The shoulder motor of a robot drives three gears deep inside a reducer. One part has to bring the motion there from the motor's shaft.

Interfaces, measured from the motor's flange:

- shaft 35 mm in diameter from a shoulder at 4 mm to its end at 79 mm, key 10 × 8 × 50 mm, M8 thread in the end;
- a lip seal for a 55 mm shaft, from 9 to 18 mm;
- the reducer's bore, 60 mm, from 32 mm on;
- three driven gears of 48 teeth, module 1.5, pressure angle 20°, evenly spaced on a radius of 49.5 mm, with teeth from 124 to 140 mm;
- a pocket 30 mm across beyond 144 mm, which ends at 153 mm.

The motor gives 28 N·m without end and 71 N·m at its peak, at up to 4,010 rpm in both directions. The gears run in grease that must not reach the motor. 1,000 a year are needed.

The radius of 49.5 mm equals 1.5 × (48 + z) / 2, so the pinion has 18 teeth. They run from 123 to 141 mm. Three gears share the load, 71 / 0.0135 / 3 = 1,750 N each, and their side forces balance, so the far end needs no bearing.

The hub is 55 mm across, which makes it the seal's track and still clears the 60 mm bore. But the seal's lip has to climb onto it from the far end, and a sharp edge on a cone of 55° to the axis, where a lip needs 15 to 30°, could cut it there. So the hub's last 5.5 mm, up to 88 mm, taper at 20° to the axis, down to 51 mm, with edges rounded to a radius of 2 mm and polished. Past the shaft's end it cones and steps down to a 23 mm stem. That is just under the tooth root, so the hob runs out freely. With a 9 mm hole through it the stem sees about 30 MPa in torsion at the peak.

A long M8 screw passes through that hole into the shaft, and its head reaches into the 30 mm pocket. The head is set on liquid sealant, fresh each time the screw goes in, as grease would otherwise creep along the screw and out through the keyway to the motor, past the lip seal. The bore is blind, so the keyway ends in a groove 44 mm in diameter and 8 mm wide, where the tool runs out.

The part is turned and hobbed from 16MnCr5, case-hardened and ground.

The model, in build123d:

```python
"""L input gear."""

import math
from typing import NamedTuple
from build123d import *

X = Vector(1, 0, 0)
Z = Vector(0, 0, 1)


def polar(r, angle):
    return r * math.cos(math.radians(angle)), r * math.sin(math.radians(angle))


CLEARANCE = {3: 3.4, 4: 4.5, 5: 5.5, 6: 6.6, 8: 9, 10: 11, 12: 13.5, 16: 17.5, 20: 22}


class Gear(NamedTuple):
    """Spur teeth between two heights, the first tooth on +x."""
    module: float
    teeth: int
    start: float
    end: float

    @property
    def tip(self):
        return self.module * (self.teeth / 2 + 1)


class Key(NamedTuple):
    """DIN 6885 A parallel key; sunk: depth of its seat in the shaft; room: over it in the hub."""
    width: float
    height: float
    length: float
    sunk: float
    room: float = 0.3


class Motor(NamedTuple):
    """Outside sizes of a servomotor; its shaft points along +z from the flange's face. box: from there back to the terminal box, if it has one;
    brake: the length of its round brake housing, if that shows."""
    square: float
    flange: float
    pilot: float
    circle: float
    body: float
    cap: float
    shaft: float
    shoulder: float
    reach: float
    key: Key
    tap: int
    box: float = 0
    brake: float = 0


def oblong(x0, y0, x1, y1, r=0):
    return [(x0, y0, r), (x1, y0, r), (x1, y1, r), (x0, y1, r)]


LEAD_IN = 0.5
THINNED = {0.5: 0.02, 1: 0.06, 1.5: 0.06, 2: 0.075, 2.5: 0.025}
BIG_MOTOR = Motor(180, 18, 114.3, 200, 180, 42, 35, 4, 79, Key(10, 8, 50, 5), 8, 63)
L_PINION = Gear(1.5, 18, 123, 141)
MITRE_MODULE = 2.5


def outline(corners):
    """A flat face through corners (x, y) or (x, y, radius)."""
    ends = []
    for before, corner, after in zip([corners[-1], *corners], corners, [*corners[1:], corners[0]]):
        at, r = Vector(*corner[:2]), corner[2] if len(corner) > 2 else 0
        u, v = (Vector(*before[:2]) - at).normalized(), (Vector(*after[:2]) - at).normalized()
        half = math.radians(u.get_angle(v)) / 2
        ends.append((at + u * r / math.tan(half), at + (u + v).normalized() * (r / math.sin(half) - r), at + v * r / math.tan(half)) if r else (at,))
    edges = []
    for here, there in zip(ends, [*ends[1:], ends[0]]):
        if len(here) > 1:
            edges.append(Edge.make_three_point_arc(*here))
        if (there[0] - here[-1]).length > 1e-4:
            edges.append(Edge.make_line(here[-1], there[0]))
    face = Face(Wire(edges))
    return face if face.normal_at().Z > 0 else outline(corners[::-1])


def spun(profile, plane=Plane.XY):
    """A profile of (radius, height[, fillet]) turned about the plane's normal."""
    return Solid.revolve(plane * (Plane.XZ * outline(profile)), 360, Axis(plane.origin, plane.z_dir))


def rod(d, start, end, plane=Plane.XY):
    return Solid.make_cylinder(d / 2, end - start, plane.offset(start))


def prism(corners, start, end, plane=Plane.XY):
    return Solid.extrude(plane.offset(start) * outline(corners), plane.z_dir * (end - start))


def broken(profile, size=LEAD_IN):
    """A turned profile, listed anticlockwise, with its square outside corners chamfered."""
    out = []
    for before, at, after in zip([profile[-1], *profile], profile, [*profile[1:], profile[0]]):
        u, v = Vector(*at) - Vector(*before), Vector(*after) - Vector(*at)
        if at[0] and u.normalized().cross(v.normalized()).Z > 0.999 and min(u.length, v.length) > 2.5 * size:
            out += [(round(p.X, 4), round(p.Y, 4)) for p in (Vector(*at) - u.normalized() * size, Vector(*at) + v.normalized() * size)]
        else:
            out.append(at)
    return out


def drill(*groups):
    """Cuts groups of holes in the piece being built."""
    for h in groups:
        r, core = h.d / 2, h.core / 2
        mouth = [(0, h.sink[1]), (h.sink[0] / 2, h.sink[1]), (h.sink[0] / 2, 0)] if h.sink else [(0, 0)]
        step = [(core, -h.depth), (core, -h.drilled)] if core < r else []
        floor = [(0, -h.depth)] if h.through else [*step, (0, -h.drilled - core / math.tan(math.radians(h.point / 2)))]
        cutter = spun([*mouth, (r, 0), (r, -h.depth), *floor])
        add([h.face.location * Pos(u, v) * cutter for u, v in h.spots], mode=Mode.SUBTRACT)


def half_tooth(module, teeth, r):
    """Half the angle, in radians, that a 20 degree involute tooth covers at radius r."""
    pitch = module * teeth / 2
    involute = lambda radius: math.tan(a := math.acos(min(1, pitch * math.cos(math.radians(20)) / radius))) - a
    return (math.pi / 2 - THINNED[module] / module) / teeth + involute(pitch) - involute(r)


def cut_teeth(gear):
    """Cuts spur teeth in the blank being built."""
    root = gear.tip - 2.25 * gear.module
    low = max(root, gear.module * gear.teeth / 2 * math.cos(math.radians(20)))
    radii = [low + (gear.tip - low) * f for f in (0, 0.12, 0.36, 0.66, 1)]
    at = lambda k, side, r: (*polar(r, 360 * k / gear.teeth + side * math.degrees(half_tooth(gear.module, gear.teeth, r))), gear.start)
    gaps = []
    for k in range(gear.teeth):
        left, right = [at(k, 1, r) for r in radii], [at(k + 1, -1, r) for r in radii]
        beyond = at(k + 0.5, 0, gear.tip + gear.module)
        edges = [Edge.make_spline(left), Edge.make_spline(right), Edge.make_line(left[-1], beyond), Edge.make_line(beyond, right[-1]),
                 Edge.make_three_point_arc(at(k, 1, root), at(k + 0.5, 0, root), at(k + 1, -1, root))]
        if low > root:
            edges += [Edge.make_line(at(k, 1, root), left[0]), Edge.make_line(at(k + 1, -1, root), right[0])]
        gaps.append(Solid.extrude(Face(Wire(edges)), Z * (gear.end - gear.start)))
    add(gaps, mode=Mode.SUBTRACT)


def hub_flanks(hub):
    """Three points on each flank in a splined bore, anticlockwise round it."""
    half = lambda r: math.degrees(half_tooth(hub.module, hub.teeth, r) + THINNED[hub.module] / hub.module / hub.teeth)
    radii = [hub.tip + rise * hub.module for rise in (-1.9, -1, 0.25)]
    return [[polar(r, 360 * k / hub.teeth - sense * half(r)) for r in radii[::sense]] for k in range(hub.teeth) for sense in (1, -1)]


def cut_hub(hub):
    """Cuts splines in the bore of the piece being built."""
    flanks = hub_flanks(hub)
    edges = [edge for flank, after in zip(flanks, [*flanks[1:], flanks[0]]) for edge in (Edge.make_three_point_arc(*flank), Edge.make_line(flank[-1], after[0]))]
    add(Solid.extrude(Pos(0, 0, hub.start) * Face(Wire(edges)), Z * (hub.end - hub.start)), mode=Mode.SUBTRACT)


def mitre_flank(teeth, count):
    """Points, at the heel, of one involute flank of the tooth gap that lies on +x: from over the tip down to the root."""
    pitch = MITRE_MODULE * teeth / 2
    cone, virtual, flank = pitch * math.sqrt(2), teeth * math.sqrt(2), []
    for k in range(count):
        r = cone + 1.25 * (1 - 2 * k / (count - 1)) * MITRE_MODULE
        angle = math.pi / virtual - half_tooth(MITRE_MODULE, virtual, r)
        flank.append(Vector(pitch, r * math.sin(angle), pitch) + Vector(1, 0, -1).normalized() * (r * math.cos(angle) - cone))
    return flank


def cut_mitre_teeth(teeth):
    """Cuts straight bevel teeth in the blank being built, the first tooth on +x."""
    sections = []
    for share in (0.55, 1.04):
        left, right = ([Vector(p.X, k * p.Y, p.Z) * share for p in mitre_flank(teeth, 9)] for k in (1, -1))
        sections.append(Wire([Edge.make_spline(left), Edge.make_line(left[-1], right[-1]), Edge.make_spline(right[::-1]), Edge.make_line(right[0], left[0])]))
    gap = Solid.make_loft(sections, True)
    add([Rot(0, 0, 360 * (k + 0.5) / teeth) * gap for k in range(teeth)], mode=Mode.SUBTRACT)


def keyway_top(key, d):
    return d / 2 - key.sunk + key.height + key.room


def cut_keyway(key, d, start, end):
    add(prism(oblong(0, -key.width / 2, keyway_top(key, d), key.width / 2), start, end), mode=Mode.SUBTRACT)


def key_seat(key, d, z):
    """The floor of a key's seat on the +x side of a shaft."""
    return Plane((d / 2 - key.sunk, 0, z), Z, X)


def key_solid(key, plane=Plane.XY):
    return prism(oblong(-key.length / 2, -key.width / 2, key.length / 2, key.width / 2, key.width / 2), 0, key.height, plane)


def turned(profile, holes=(), gears=(), mitre=None, keyway=None, seats=(), groove=None, hub=None, necks=()):
    """A piece of revolution with its holes, teeth, keyway (key, bore, from, to), key seats (key, shaft, height), the splines of its hub,
    and a groove in its bore or necks round it (diameter, from, to)."""
    with BuildPart() as piece:
        revolve(Plane.XZ * outline(profile), Axis.Z)
        drill(*holes)
        for gear in gears:
            cut_teeth(gear)
        if mitre:
            cut_mitre_teeth(mitre[0])
        if groove:
            add(rod(*groove), mode=Mode.SUBTRACT)
        if keyway:
            cut_keyway(*keyway)
        if hub:
            cut_hub(hub)
        for d, *span in necks:
            add(rod(d + 6, *span) - rod(d, *span), mode=Mode.SUBTRACT)
        for key, d, z in seats:
            add(key_solid(key, key_seat(key, d, z)), mode=Mode.SUBTRACT)
    return piece.part


def rim(gear):
    return [(gear.tip, gear.start), (gear.tip, gear.end)]


def input_gear(motor, hub, stem, gear):
    """A hub for the motor's shaft, a stem through the reducer and the pinion that drives its three gears. The blind keyway runs out into a groove."""
    floor = motor.reach + 3
    groove = (math.ceil(2 * keyway_top(motor.key, motor.shaft)) + 2, floor - 8, floor)
    taper = [(hub / 2, floor + 0.5), (hub / 2 - 2, floor + 6)]  # the seal's lip climbs onto the hub here, at 20 degrees to the axis; its edges are rounded and polished
    solid = broken([(0, floor), (motor.shaft / 2, floor), (motor.shaft / 2, motor.shoulder), (hub / 2, motor.shoulder), *taper, (gear.tip + 1, floor + 14),
                    (stem / 2, floor + 14), (stem / 2, gear.start), *rim(gear), (0, gear.end)])
    return dict(profile=[(r or CLEARANCE[motor.tap] / 2, z, 2 * ((r, z) in taper)) for r, z in solid], gears=[gear], keyway=(motor.key, motor.shaft, motor.shoulder, groove[1]), groove=groove)


# The head of the screw through it is set on liquid sealant, which keeps grease out of the hole and the keyway
L_INPUT = input_gear(BIG_MOTOR, 55, 23, L_PINION)

result = turned(**L_INPUT)
```
